Wanted: the shaft that brings belt power into a gear case and drives a crown gear at 8 : 37.

Distances run along its level axis, from the crown's upright axis, which it passes at 27 mm. The crown lies above: 37 teeth between radii 56 and 80, 25° spiral, 20° pressure angle, tips 0.273 × radius above your axis.

- 30206 bearing: back face at 80.5, against a 0.5 mm shim.
- 30205 bearing: from 173 to 188, against a 17.5 mm spacer that sets preload.
- Pulley flange: 188 to 235, splines 6 × 21 × 25, with an O-ring in its first 2.5 mm. A washer, an M16 × 1.5 castle nut and a 4 mm pin hold it.
- The pulley's cap closes the space at 262.

Torque is 36 N m at 1,580 rpm; the belts pull 800 N sideways at 250. The teeth run in oil, four hours a day. Quantity: 1,000 a year.

Teeth and shaft are one piece of 20MnCr5, turned from bar. Case-hardening gives hard flanks over a tough core. It stops short of the M16 thread, which would turn brittle. The pinion is lapped with its crown.

The eight teeth run from 49 to 76 and widen from Ø37 to Ø54 over their tips. Toe and heel are eased by 0.05 mm a flank, so that the teeth bear in their middle.

Behind them a Ø38 shoulder takes the shim. The Ø30 seat is only as long as its bearing needs; beyond it the shaft drops to Ø29, so the cone is pressed over a short way. Undercuts at both shoulders let the grinding wheel run out.

The seat runs on for 2 mm after the second bearing, which leaves the O-ring a round Ø25 to seal on. Then comes a groove of Ø20.5 from 190 to 195, with 0.5 mm corners, up to which the splines are shaped. Without it, the gaps between them would end in a square wall at 190, and the flange's own splines begin at 190.5. No cutter runs out in 0.5 mm, and the metal it leaves would stop the flange short of the bearing.

The groove is the weakest section. It sees 16 × 36,000/(π × 20.5³) = 21 N/mm² in torsion, and 800 N × 60 mm = 48 N m bends it with 32 × 48,000/(π × 20.5³) = 57 N/mm².

The end at 259 stays 3 mm clear of the cap.

The part in CadQuery (millimetres):

```python
"""Pinion shaft. Its axis is z, which runs outward from 45.5 mm off the crown's axis (JOINT_FACE): add 45.5 to z for the brief's distances. The crown lies above, toward +y, and its axis passes at x = -27."""

import cadquery as cq
from math import atan2, cos, hypot, log, pi, radians, sin, sqrt, tan

CASE_FRONT = 45
CROWN_TEETH = 37
PINION_TEETH = 8
OFFSET = 27
CROWN_MID = 68
SPIRAL = 25
PRESSURE = 20
TOOTH_SHARE = 0.42
BACKLASH = 0.2
CROWNING = 0.05
TIP_CONE, PITCH_CONE, ROOT_CONE, CLEAR_CONE = 0.273, 0.295, 0.362, 0.014
PINION_TOE, PINION_HEEL, PINION_TOE_D, PINION_HEEL_D = 49, 76, 37, 54
GASKET_T = 0.5
JOINT_FACE = CASE_FRONT + GASKET_T
HEAD_BEARING = (30, 62, 17.25, 16, 14)
TAIL_BEARING = (25, 52, 16.25, 15, 13)
PINION_SHIM = 0.5
HEAD_AT = 35
SPACER_AT = 110
TAIL_AT = 142.5
NUT_AT = 189.5
TIGHT = 0.007
QUENCH_R = 0.5  # the least inside corner of a piece that is hardened
RELIEF, RELIEF_L = 0.6, 3.2  # the undercuts at the pinion's shoulders
NUT_PIN = 18.5
SPLINE_AT = TAIL_AT + 2
SPLINES, SPLINE_ROOT, SPLINE_D, SPLINE_W, SPLINE_PLAY = 6, 21, 25, 5, 0.08  # ISO 14, 6 x 21 x 25
RUNOUT_D, RUNOUT_L = 20.5, 5  # the groove from SPLINE_AT on, up to which the splines are shaped


def level(z):
    return cq.Workplane("XY", origin=(0, 0, z))


def splined_bar(z, length, play=0):
    r, w = SPLINE_D / 2 - play, (SPLINE_W - play) / 2
    x = sqrt(r**2 - w**2)
    rib = (
        level(z)
        .moveTo(-x, -w)
        .lineTo(x, -w)
        .threePointArc((r, 0), (x, w))
        .lineTo(-x, w)
        .threePointArc((-r, 0), (-x, -w))
        .close()
        .extrude(length)
    )
    bar = level(z).circle((SPLINE_ROOT - play) / 2).extrude(length)
    for k in range(SPLINES // 2):
        bar = bar.union(rib.rotate((0, 0, 0), (0, 0, 1), k * 720 / SPLINES))
    return bar.edges("|Z").fillet(QUENCH_R)


def crown_flank(r, cone, side):
    """The angle of a crown tooth's flank, at radius r on that cone: straight-sided teeth on a logarithmic spiral."""
    half = TOOTH_SHARE * pi / CROWN_TEETH + (cone - PITCH_CONE) * tan(radians(PRESSURE)) / cos(radians(SPIRAL))
    return tan(radians(SPIRAL)) * log(r / CROWN_MID) + side * half


def pinion_gap(reach):
    """The section that a crown tooth sweeps out of the pinion, so far from the crown's axis; toe and heel are eased, so that the teeth bear in their middle."""
    play = BACKLASH + CROWNING * ((2 * reach - PINION_TOE - PINION_HEEL) / (PINION_HEEL - PINION_TOE)) ** 2

    def flank(r, side):
        turns = []
        for step in range(-200, 201):
            turn = radians(step / 3)
            x, z = OFFSET + r * sin(turn), r * cos(turn)
            out = hypot(x, reach)
            if z / out >= TIP_CONE - CLEAR_CONE:
                turns.append(turn - (atan2(x, reach) - crown_flank(out, z / out, side)) * CROWN_TEETH / PINION_TEETH)
        turn = (max(turns) if side > 0 else min(turns)) + side * play / r
        return r * sin(turn), r * cos(turn)

    radii = [hypot(OFFSET, reach) * (TIP_CONE - CLEAR_CONE + (ROOT_CONE - TIP_CONE) * share) for share in (0, 0.1, 0.25, 0.45, 0.7, 1.05)]
    left, right = [[flank(r, side) for r in radii] for side in (-1, 1)]
    return (
        level(reach - JOINT_FACE)
        .moveTo(*left[0])
        .spline(left[1:], includeCurrent=True)
        .lineTo((left[-1][0] + right[-1][0]) * 0.6, (left[-1][1] + right[-1][1]) * 0.6)
        .lineTo(*right[-1])
        .spline(right[-2::-1], includeCurrent=True)
        .close()
        .val()
    )


toe, heel, back, end = PINION_TOE - JOINT_FACE, PINION_HEEL - JOINT_FACE, HEAD_AT - PINION_SHIM, NUT_AT + 24
head, tail, splined = HEAD_BEARING[0] / 2 + TIGHT, TAIL_BEARING[0] / 2 + TIGHT, NUT_AT - 2.5

gap = cq.Workplane(obj=cq.Solid.makeLoft([pinion_gap(PINION_TOE - 1.5 + 3 * k) for k in range(11)]))

part = (
    cq.Workplane("XZ")
    .moveTo(0, toe)
    .lineTo(PINION_TOE_D / 2, toe)
    .lineTo(PINION_HEEL_D / 2, heel)
    .lineTo(20, heel)
    .tangentArcPoint((-1, 1))
    .lineTo(19, back)
    # a relief in which the grinding wheel runs out, above the shoulder
    .lineTo(head, back)
    .tangentArcPoint((-RELIEF, RELIEF))
    .lineTo(head - RELIEF, back + 1)
    .lineTo(head, back + RELIEF_L)
    .lineTo(head, HEAD_AT + 17)
    .lineTo(head - 0.5, HEAD_AT + 19)
    .lineTo(head - 0.5, SPACER_AT)
    # and the same at the tail bearing
    .lineTo(tail, SPACER_AT)
    .tangentArcPoint((-RELIEF, RELIEF))
    .lineTo(tail - RELIEF, SPACER_AT + 1)
    .lineTo(tail, SPACER_AT + RELIEF_L)
    .lineTo(tail, SPLINE_AT + 1)  # the run-out groove cuts this back to SPLINE_AT
    .lineTo(8, SPLINE_AT + 1)
    .lineTo(8, end - 1.5)
    .lineTo(6.5, end)  # M16 x 1.5 at the end
    .lineTo(0, end)
    .close()
    .revolve(360, (0, 0, 0), (0, 1, 0))
)
part = part.union(splined_bar(SPLINE_AT, splined - SPLINE_AT, SPLINE_PLAY))
# The groove in which the splines' cutter runs out, with round corners
runout = level(SPLINE_AT).circle(SPLINE_D).circle(RUNOUT_D / 2).extrude(RUNOUT_L)
part = part.cut(runout.edges("%CIRCLE").fillet(QUENCH_R))
for k in range(PINION_TEETH):
    part = part.cut(gap.rotate((0, 0, 0), (0, 0, 1), k * 360 / PINION_TEETH))
part = part.cut(cq.Workplane("XZ", origin=(0, 0, NUT_AT + NUT_PIN)).circle(2).extrude(10, both=True))

result = part
```
